Two of these, one above the other, bake six waffle sticks in a mains appliance, so 200,000 are needed a year. Together they enclose six sausages, 90 x 22 mm, with 4 mm of batter all round and 3.5 mm skewers leaving at the sides; batter pushes them apart with 77 N. Measured from the centre of the cooking face, the hinge axis lies in the face at y = 82.5 mm, on pins with a 5 mm neck and a 4.06 mm knurled tip, and the lid must stop at 103°. The housings hold the plate by shoes for 12 x 3 mm tabs at x = ±75 in front, and by 3.5 mm screws in 5.6 mm bushes at (-45, 75.5) and (55, 75.5). On the back go a 6.5 x 440 mm tubular heater at 250 °C, a 16 mm disc thermostat or a 6.2 mm fuse, an M4 earth lead, a heat shield 30.6 mm behind the face, and a clip for a wire guard. Fingers must not reach the terminals.

The plate has to spread heat, stay light and carry many fittings. Die-cast aluminium A380 does all three, with a PTFE coat on the cooking side and the back left bare for heat and earth contact.

I want one casting for both positions. Hollows on the right have rims 1.2 mm high and those on the left have seats 1.2 mm deep, so a plate turned over fits its twin. The knuckles follow the same rule: an outer one with a stop lug on one side, an inner one on the other.

Each hollow is 17 mm deep with diamond pads 1.3 mm proud, drafted by 4° so that they draw straight out. The deck is 2.4 mm thick, but only 1.2 mm where the seats are sunk into it, and the hollows' skins are 1.5 mm.

On the back, six saddles carry the heater, and 22 pairs of short lugs are peened over it. The thermostat's seat lies beside the heater's front run. An apron 2.6 mm thick closes off the terminals. Pin holes and threads are drilled and tapped after casting.

CAD program (build123d, mm):

```python
"""Cooking plate."""

import math
from copy import deepcopy
from functools import cache
from build123d import *

FACE_Z, HINGE_Y, OPEN = 55, 82.5, 103  # cooking face above the table, hinge axis, lid on its stop
PLATE_W, PLATE_D, PLATE_R, DECK, SKIRT = 240, 140, 7, 2.4, 5
COLUMN, ROW, STICK = 116.5, 45.5, 69  # pitches of the hollows, and the length of their straight part
HOLLOW_R, HOLLOW_Z, SKIN = 19.5, 2.5, 1.5
PAD, PAD_SIDE, PAD_R, PAD_EDGE, PAD_PITCH, PAD_DRAFT = 1.3, 11.4, 2, 0.5, 19.5, 4
RIM_R, SEAT_R, RIM_H, SKEWER = 21, 22, 1.2, 4
KNUCKLE_R, KNUCKLE_W, KNUCKLE_X, KNUCKLE_GAP = 7, 7, 70.5, 0.4
STOP_BACK, STOP_TOP, STOP_UNDER = 12, 5.2, 3
PIN_SEAT, PIN_BORE, PIN_SINK = 4, 5.6, 8.2  # the pin floats in its bore, so that the faces shut flat
EARS, EAR_W, EAR_T = [(-45, 75.5), (55, 75.5)], 11, 2.5
TAB_X, TAB_W, TAB_T, TAB_TIP = 75, 12, 3, -76
TAB_DRAFT, EAR_BORE = 3, 5.8  # draft of the tabs, the ears and the ears' cored holes
HEATER_D, HEATER_X, HEATER_Y, HEATER_R, HEATER_Z, HEATER_END = 6.5, 88, -33, 14, -22.2, 24  # the front run also heats the middle row
WEB, SADDLE_W, LUG_L, LUG_H, LUG_STAKED, LUG_PITCH, LUG_DRAFT = 2.6, 9.6, 5, 2.1, 1.8, 13, 2
STAT_Y, STAT_Z, STAT_H, STAT_NIP, STAT_PITCH = -19, -9.5, 6, 0.3, 24  # half-inch disc thermostat
EARTH_Y, EARTH_Z = 60, -11.5
APRON_X, APRON_Y, APRON_Z, APRON_T, APRON_DRAFT = (-33, 40), 69.5, -27, 2.6, 1.5
APRON_ENDS = (58.5, 49.8)  # one leaves a gate for the wires to the other plate, the other runs into the heater's saddle
GUARD_D = 8
GUARD_AT = (-28, 71, -10.5)
BAND_T = 0.6
BAND_HOLE = 8.5
BAND_BOSS = 6
DRAFT = 2
SHIELD_T = 0.4
SHIELD_Z = -31
SHIELD_SCREWS = [(-68, 0), (68, 0)]
CUT, KEEP = Mode.SUBTRACT, Mode.INTERSECT
ON = (Align.CENTER, Align.CENTER, Align.MIN)
ROWS, SIDES = (-ROW, 0, ROW), (-1, 1)
HOLLOWS = [(s * COLUMN / 2, y) for s in SIDES for y in ROWS]
SADDLES = [(Location((s * x, y, HEATER_Z), heading), lugs) for s in SIDES
           for x, y, heading, lugs in ((52, ROW, 0, 4), (48, HEATER_Y, 0, 4), (HEATER_X, 0, 90, 3))]
STAT_PAD = STAT_Z + STAT_H - STAT_NIP
TAPPED = [*[(s * STAT_PITCH / 2, STAT_Y, STAT_Z, 3, 2.5, 6, 6.8) for s in SIDES], (0, EARTH_Y, EARTH_Z, 4, 3.3, 7.4, 8.5),
          *[(x, y, SHIELD_Z + SHIELD_T, 4, 3.3, 8, 9.5) for x, y in SHIELD_SCREWS]]  # x, y, z, thread, drill, thread depth, drill depth
PIN_X = KNUCKLE_X + KNUCKLE_GAP / 2 + KNUCKLE_W
BASE, FLIP = Pos(0, 0, FACE_Z), Rot(0, 180, 0)
LID = BASE * Pos(0, HINGE_Y) * Rot(-OPEN, 0, 0) * Pos(0, -HINGE_Y) * FLIP
SPAN = (LID * Pos(GUARD_AT)).position - (BASE * Pos(GUARD_AT)).position  # from clip to clip
GUARD_WAY = SPAN.normalized()
BAND_R = GUARD_D / 2 + BAND_T
SLANT = Location((*GUARD_AT[:2], 0), math.degrees(math.atan2(SPAN.Y, SPAN.X)))
BAND = SLANT * Pos(0, 0, GUARD_AT[2]) * Rot(-90 - APRON_DRAFT, 0, -math.degrees(math.asin(GUARD_WAY.Z)))
BAND_SEAT = BAND * Pos(0, BAND_HOLE, -BAND_R)


def tan(degrees):
    return math.tan(math.radians(degrees))


def drafted(sketch, z0, z1, draft):
    """A sketch at height z0, drawn to z1. It narrows on the way, or widens if the draft is negative."""
    with BuildPart() as solid:
        with BuildSketch(Plane.XY.offset(z0)):
            add(sketch)
        extrude(amount=z1 - z0, taper=draft)
    return solid.part


def block(x0, x1, y0, y1, z0, z1, draft=0, r=0):
    """A drafted block that has its full size at z0."""
    with BuildSketch() as plan:
        with Locations(((x0 + x1) / 2, (y0 + y1) / 2)):
            Rectangle(abs(x1 - x0), abs(y1 - y0))
        if r:
            fillet(plan.vertices(), r)
    return drafted(plan.sketch, z0, z1, draft)


def posts(places, d, z0, z1, draft):
    """Drafted round bosses or core pins, d across at z0."""
    ends = [d / 2, d / 2 - abs(z1 - z0) * tan(draft)]
    with BuildPart() as solid:
        with Locations([(x, y, min(z0, z1)) for x, y in places]):
            Cone(*(ends if z1 > z0 else ends[::-1]), abs(z1 - z0), align=ON)
    return solid.part


def across(points, x0, x1):
    """A side profile (y, z), drawn from x0 to x1."""
    with BuildPart() as solid:
        with BuildSketch(Plane.YZ.offset(x0)):
            Polygon(*points, align=None)
        extrude(amount=x1 - x0, dir=(1, 0, 0))
    return solid.part


def turned(points):
    """A half section (radius, z), revolved."""
    with BuildPart() as solid:
        with BuildSketch(Plane.XZ):
            Polygon(*points, align=None)
        revolve()
    return solid.part


@cache
def trough(r):
    """Half a round-ended stick."""
    with BuildPart() as solid:
        with BuildSketch(Plane.XY.offset(HOLLOW_Z)):
            SlotCenterToCenter(STICK, 2 * r)
            split(bisect_by=Plane.XZ)
        revolve(axis=Axis((0, 0, HOLLOW_Z), (1, 0, 0)), revolution_arc=180)
    return solid.part


def pad(x, y):
    """A diamond that stands PAD proud of the trough's wall."""
    bottom, off_axis = HOLLOW_Z - HOLLOW_R - 1, math.hypot(max(abs(x) - STICK / 2, 0), y)
    level = min(HOLLOW_Z - math.sqrt(max((HOLLOW_R - PAD) ** 2 - off_axis ** 2, 0)), -4)
    spread = (level - bottom) * tan(PAD_DRAFT)
    with BuildPart() as diamond:
        with BuildSketch(Plane.XY.offset(bottom)):
            with Locations((x, y)):
                RectangleRounded(PAD_SIDE + 2 * spread, PAD_SIDE + 2 * spread, PAD_R + spread, rotation=45)
        extrude(amount=-bottom, taper=PAD_DRAFT)
        add(trough(HOLLOW_R - PAD), mode=CUT)
        if off_axis < PAD_PITCH * 0.6:  # the whole diamonds are bevelled; the others run out at the rim
            top = diamond.faces().filter_by(lambda face: face.geom_type in (GeomType.CYLINDER, GeomType.SPHERE))
            chamfer([edge for edge in diamond.edges() if sum(edge in face.edges() for face in top) == 1], PAD_EDGE)
    return diamond.part


@cache
def hollow():
    """The room for half a waffle: a trough with a lattice of pads."""
    lattice = [(i, j) for i in range(-6, 7) for j in range(-2, 3) if (i + j) % 2 == 0 and abs(i) + abs(j) <= 6]
    with BuildPart() as room:
        add(trough(HOLLOW_R))
        add([pad(i * PAD_PITCH / 2, j * PAD_PITCH / 2) for i, j in lattice], mode=CUT)
    return room.part


def knuckle(x0, stop):
    """A hinge arm and its barrel; the outer one has a lug that the other plate's arm lands on."""
    x1, lean = x0 + KNUCKLE_W, OPEN - 90
    land = HINGE_Y + KNUCKLE_R / math.cos(math.radians(lean))
    lug = [(land, 0), (land + STOP_TOP * tan(lean), STOP_TOP), (HINGE_Y + STOP_BACK - 0.5, STOP_TOP),
           (HINGE_Y + STOP_BACK, 0), (HINGE_Y + STOP_BACK - 0.3, -STOP_UNDER), (land + 0.3, -STOP_UNDER)]
    with BuildPart() as arm:
        with BuildSketch(Plane.YZ.offset(x0)):
            with Locations((HINGE_Y, 0)):
                Circle(KNUCKLE_R)
            Polygon((PLATE_D / 2 - 5, -KNUCKLE_R), (HINGE_Y, -KNUCKLE_R), (HINGE_Y, 0), (PLATE_D / 2 - 5.5, 0), align=None)
            if stop:
                Polygon((HINGE_Y, -KNUCKLE_R), *lug[4:1:-1], (HINGE_Y, STOP_TOP), align=None)
        extrude(amount=KNUCKLE_W)
        add(block(x0, x1, 0, 100, 0, 10, 1.5) + block(x0, x1, 0, 100, 0, -10, 1.5), mode=KEEP)
        if stop:
            add(across(lug, x0 - KNUCKLE_GAP - KNUCKLE_W, x0 + 1) & (block(x0 - KNUCKLE_W, x1, 0, 100, 0, 10, 1.5) + block(x0 - KNUCKLE_W, x1, 0, 100, 0, -10, 1.5)))
            add(block(x1 - 3, x1 + 1, HINGE_Y - 8, land, STOP_TOP - 0.5, 10, -3), mode=CUT)
    return arm.part


@cache
def heater_tube():
    """One loop over the backs of the hollows, open at the back."""
    with BuildPart() as tube:
        with BuildLine(Plane.XY.offset(HEATER_Z)):
            FilletPolyline((HEATER_END, ROW), (HEATER_X, ROW), (HEATER_X, HEATER_Y), (-HEATER_X, HEATER_Y), (-HEATER_X, ROW), (-HEATER_END, ROW), radius=HEATER_R)
        with BuildSketch(Plane((HEATER_END, ROW, HEATER_Z), x_dir=(0, 0, -1), z_dir=(1, 0, 0))):
            Circle(HEATER_D / 2)
        sweep()
    return tube.part


def lugs(count, staked):
    """Pairs of short lugs along a saddle: upright as cast, then peened down so that they spread over the tube. Their flanks keep the die's draft."""
    with BuildPart() as pairs:
        with GridLocations(LUG_PITCH, 0, count, 1):
            if staked:
                add(block(-LUG_L / 2, LUG_L / 2, -SADDLE_W / 2, SADDLE_W / 2, 0, -LUG_STAKED, LUG_DRAFT))
                Cylinder(HEATER_D / 2, LUG_L, rotation=(0, 90, 0), mode=CUT)
            else:
                add([block(-LUG_L / 2, LUG_L / 2, s * HEATER_D / 2, s * SADDLE_W / 2, 0, -LUG_H, LUG_DRAFT) for s in SIDES])
    return pairs.part


def deck():
    """The flat of the plate, its skirt, and the backs of the hollows."""
    x, y = PLATE_W / 2, PLATE_D / 2
    with BuildPart() as flat:
        add(block(-x, x, -y, y, -SKIRT, 0, DRAFT, PLATE_R))
        fillet(flat.edges().group_by(Axis.Z)[-1], 0.8)
        add(block(2 - x, x - 2, 2 - y, y - 2, -SKIRT, -DECK, 3, PLATE_R - 2), mode=CUT)
        with Locations(HOLLOWS):
            add(trough(HOLLOW_R + SKIN) & block(-x, x, -y, y, -2, -30))
        fillet(flat.faces().filter_by(Plane.XY).filter_by_position(Axis.Z, -DECK - 0.1, -DECK + 0.1).edges(), 0.8)
    return flat.part


def apron():
    """The wall that keeps fingers and drips from the terminals. The guard is clipped to its slanted corner."""
    face, screw = -BAND_R - (GUARD_AT[2] + 2) * tan(APRON_DRAFT), (SLANT.inverse() * BAND_SEAT).position
    with BuildSketch() as plan:
        with Locations((sum(APRON_X) / 2, 0)):
            Rectangle(APRON_X[1] - APRON_X[0], 2 * APRON_Y)
        with Locations(SLANT * Pos(0, face)):
            Rectangle(100, 40, align=(Align.CENTER, Align.MIN), mode=CUT)
        fillet(plan.vertices(), APRON_T + 0.6)
    with BuildSketch() as inner:
        offset(plan.sketch, -APRON_T)
    with BuildPart() as wall:
        add(drafted(plan.sketch, -2, APRON_Z, APRON_DRAFT))
        add(drafted(inner.sketch, -2, APRON_Z, -APRON_DRAFT), mode=CUT)
        add([block(-s * 2, s * 100, -100, end, APRON_Z, -2, APRON_DRAFT) for s, end in zip(SIDES, APRON_ENDS)], mode=CUT)
        add(SLANT * block(screw.X - 3.6, screw.X + 3.6, face - BAND_BOSS, face - 1, -2, screw.Z - 3.6, APRON_DRAFT, 1))
    return wall.part


@cache
def plate_body():
    x, y = PLATE_W / 2, PLATE_D / 2
    with BuildPart() as plate:
        # web and saddles that carry the heater
        add(block(-HEATER_X - WEB / 2, HEATER_X + WEB / 2, HEATER_Y - WEB / 2, ROW + WEB / 2, HEATER_Z + 2, -2, -1.5, HEATER_R + WEB / 2))
        add(block(-HEATER_X + WEB / 2, HEATER_X - WEB / 2, HEATER_Y + WEB / 2, ROW - WEB / 2, HEATER_Z + 2, -1, 1.5, HEATER_R - WEB / 2), mode=CUT)
        add(block(-HEATER_END - 8, HEATER_END + 8, 0, y, HEATER_Z, -1, 1), mode=CUT)
        add([place * block(3 - n * LUG_PITCH / 2, n * LUG_PITCH / 2 - 3, -SADDLE_W / 2, SADDLE_W / 2, 0, -2 - HEATER_Z, -1.5) for place, n in SADDLES])
        add(heater_tube(), mode=CUT)
        add(deck())
        for s in SIDES:
            add([block(s * (x - 10), s * (x - 1), row - 2.5, row + 2.5, -4, -2, -5) for row in ROWS])  # under the skewer grooves
            add(block(s * TAB_X - TAB_W / 2, s * TAB_X + TAB_W / 2, TAB_TIP, 3.5 - y, -SKIRT, -SKIRT - TAB_T, TAB_DRAFT))
            add(block(s * TAB_X - TAB_W / 2, s * TAB_X + TAB_W / 2, 1 - y, 3.5 - y, -SKIRT, -2, -TAB_DRAFT))
        for ex, ey in EARS:
            with BuildSketch(Plane.XY.offset(-SKIRT)):
                with Locations((ex, ey)):
                    Circle(EAR_W / 2)
                    Rectangle(EAR_W, ey - y + 6, align=(Align.CENTER, Align.MAX))
            extrude(amount=-EAR_T, taper=TAB_DRAFT)
            add(block(ex - EAR_W / 2, ex + EAR_W / 2, y - 6, y - 1, -SKIRT, -2, -TAB_DRAFT))
        add(posts(EARS, EAR_BORE, -SKIRT, -SKIRT - EAR_T, -TAB_DRAFT), mode=CUT)
        add([knuckle(KNUCKLE_X + KNUCKLE_GAP / 2, True), knuckle(-KNUCKLE_X + KNUCKLE_GAP / 2, False), apron()])
        # seats for thermostat or fuse, beside the heater's front run; bosses for the earth lead and the shield
        add(posts([(0, STAT_Y)], 17, STAT_PAD, -2, -10))
        add([posts([(hx, hy)], d + 3.5, z, -2, -2) for hx, hy, z, d, *_ in TAPPED])
        add([posts([(hx, hy)], 3, z, z + 7, 2) for hx, hy, z, d, *_ in TAPPED if d == 4], mode=CUT)
        # raised rims on one side, which land in the other plate's sunken seats
        for s, r in ((1, RIM_R), (-1, SEAT_R)):
            with BuildSketch():
                with Locations([(s * COLUMN / 2, row) for row in ROWS]):
                    SlotCenterToCenter(STICK, 2 * r)
            extrude(amount=s * RIM_H, taper=15, mode=Mode.ADD if s > 0 else CUT)
        with Locations([(COLUMN / 2, row) for row in ROWS]):
            add(trough(HOLLOW_R) & block(-x, x, -y, y, 0, 2), mode=CUT)
        with BuildSketch(Plane.YZ.offset(x - 12), Plane.YZ.offset(-x - 1)):  # skewer grooves
            with Locations([(row, 0) for row in ROWS]):
                Circle(SKEWER / 2)
                Trapezoid(SKEWER + 6 * tan(5), 3, 85, rotation=180, align=(Align.CENTER, Align.MAX))
        extrude(amount=13, mode=CUT)
    return plate.part


staked = True
drilled = True

with BuildPart() as plate:
    add(plate_body())
    add([place * lugs(n, staked) for place, n in SADDLES])
    if drilled:
        add([Pos(x, y, z) * turned([(0, 0), (d / 2, 0), (d / 2, thread), (drill / 2, thread), (drill / 2, depth), (0, depth + 0.3 * drill)])
             for x, y, z, d, drill, thread, depth in TAPPED], mode=CUT)
        with Locations(BAND_SEAT):
            Hole(1.5, BAND_BOSS)
        with Locations(Plane.YZ.offset(PIN_X) * Pos(HINGE_Y, 0)):
            CounterSinkHole(PIN_BORE / 2, PIN_SINK / 2, KNUCKLE_W + 0.1, counter_sink_angle=90)
        with Locations(Plane.YZ.offset(-KNUCKLE_X) * Pos(HINGE_Y, 0)):
            Cylinder(PIN_SEAT / 2, KNUCKLE_W + 1, align=ON, mode=CUT)

result = plate.part - [Pos(*place) * deepcopy(hollow()) for place in HOLLOWS]
```
